Background: pallets enter a washer standing on edge in an open trough. This is one of the trough's two upright sides, and it also holds the chain's drive shaft.

Distances run out from the washer's end wall, heights from the hall floor.

- Trough: floor at 460, outer end at 1882; rim below 800 where pallets are set down, beyond 800 out.
- Drive shaft, 30 mm, at 1582 out, 588.5 high, in a flange bearing with two M14 bolts 117 apart, one above the other.
- Gearmotor torque 200 N m, 320 peak, held by an M10 bolt 82 farther out at shaft height. The gearmotor's arm stands 58 off the plate, on a boss.
- Return roller: M8 screw at 132 out, 485.5 high.
- Threaded M12 × 1 sensor at 412 out, 950 high.
- Guide-rail brackets at 332 and 1732 out, 750 high, and at 332 out, 1140 high.
- Spray escapes from the mouth.
- Splash rim, a 3 mm strip 25 wide, bent to an inner radius of 4.5 and welded along the plate's raised edge.
- Twenty a year, for wet detergent duty.

One plate can do three jobs here: trough wall, bearing seat and splash guard. I cut it whole from 3 mm 304 sheet by laser, so the shaft, roller and sensor holes keep their places to one another without a jig. The sensor hole is then drilled and tapped.

For most of its length the plate runs from 460 to 780 high, low enough to set pallets in. Near the washer it rises to 1170, because the upper rail bracket needs metal at 1140 and the mouth throws spray. The rise slants from 612 to 472 out.

The torque bolt loads the sheet hardest: 320 N m over 82 mm is 3.9 kN, and on 10 × 3 mm of bearing area that is 130 MPa, which 304 carries. A boss clamped to the sheet would bring its lever too, though: 3.9 kN at 58 mm off the plate is 226 N m. Half above and half below the bolt, on 100 mm of 3 mm sheet, that is 750 MPa against a yield of 210, and too much even if the shaft takes two thirds of it. A 10 mm backing plate, 200 × 200, would only move the bending to its own edge: 113 N m on 200 mm of 3 mm sheet is still 377 MPa. So the torque bolt gets a self-locking nut, turned back a third of a turn to leave 0.5 mm slack: it doesn't clamp the boss but holds it like a pin, and pushes on the sheet only in the sheet's own plane. The gearmotor's hub then passes the lever to the 30 mm shaft, where 226 N m of bending is 85 MPa, or 135 MPa together with the 320 N m of torque; a shaft of 304 carries that. The shaft passes through a 38 mm hole, clear by 4 mm all round, and the bearing bolts have 15.5 mm holes.

The model, in CadQuery:

```python
"""Infeed side. x runs from the washer's middle: the end wall's outer face is at -1268, the trough's outer end at -3150. z is the height over the hall floor."""

import math
import cadquery as cq


def ring(pcd, count, start=0.0):
    """Places on a bolt circle."""
    turns = [math.radians(start + 360 * k / count) for k in range(count)]
    return [(pcd / 2 * math.cos(a), pcd / 2 * math.sin(a)) for a in turns]


CLEAR = {3: 3.4, 4: 4.5, 5: 5.5, 6: 6.6, 8: 9, 10: 11, 12: 13.5, 14: 15.5, 16: 17.5, 20: 22}  # ISO 273, medium
BEND = 1.5  # inner bend radius, in sheet thicknesses
PLATE = 3
HALF = 1265  # to the inside of an end wall
OUTSIDE = HALF + PLATE
TROUGH_Z = (460, 780)
TROUGH_END = -3150
SPLASH = [(-1880, TROUGH_Z[1]), (-1740, 1170), (-OUTSIDE, 1170)]
CHAIN_PLATE = 21
PITCH_LINE = 3  # inside a sprocket's rim
CHAIN_TOP = 679
CHAIN_BACK = CHAIN_PLATE / 2 - PITCH_LINE
SLAT_THICK = 3
WASH_SPROCKET = 80
DRIVE_X = -2850
WASH_AXIS = CHAIN_TOP - SLAT_THICK - CHAIN_BACK - WASH_SPROCKET
ROLLERS = (-1400, -100, 1400, 2400)
ROLLER = 25
ROLLER_Z = WASH_AXIS - WASH_SPROCKET - CHAIN_BACK - SLAT_THICK - ROLLER / 2
EYE = (-1680, 950)  # the sensor at this end of the washer: along and up
SHAFT = 30
UNIT_BOLT = 14
UNIT_BOLTS = ring(117, 2, 90)
TORQUE_ARM = 82

side = (
    cq.Workplane("XZ")
    .polyline([(-OUTSIDE, TROUGH_Z[0]), (TROUGH_END, TROUGH_Z[0]), (TROUGH_END, TROUGH_Z[1]), *SPLASH])
    .close()
    .extrude(PLATE / 2, both=True)
)
side = side.edges("|Y").edges(cq.selectors.NearestToPointSelector((TROUGH_END, 0, TROUGH_Z[1]))).fillet(10)
side = side.edges("|Y").edges(cq.selectors.NearestToPointSelector((SPLASH[1][0], 0, SPLASH[1][1]))).fillet(BEND * PLATE)

side = (
    side.copyWorkplane(cq.Workplane("XZ", origin=(0, -PLATE / 2, 0)))
    # Holes for the shaft and the two bolts of an upright flange bearing
    .pushPoints([(DRIVE_X, WASH_AXIS)])
    .hole(SHAFT + 8)
    .pushPoints([(DRIVE_X + u, WASH_AXIS + v) for u, v in UNIT_BOLTS])
    .hole(CLEAR[UNIT_BOLT])
    .pushPoints([(x, ROLLER_Z) for x in ROLLERS if x < -HALF])
    .hole(CLEAR[8])
    .pushPoints([EYE])
    .hole(12)  # M12 x 1
    .pushPoints([(DRIVE_X - TORQUE_ARM, WASH_AXIS)])
    .hole(CLEAR[10])  # the torque bolt's self-locking nut is left 0.5 slack, so that the boss doesn't bend the sheet
)

result = side
```
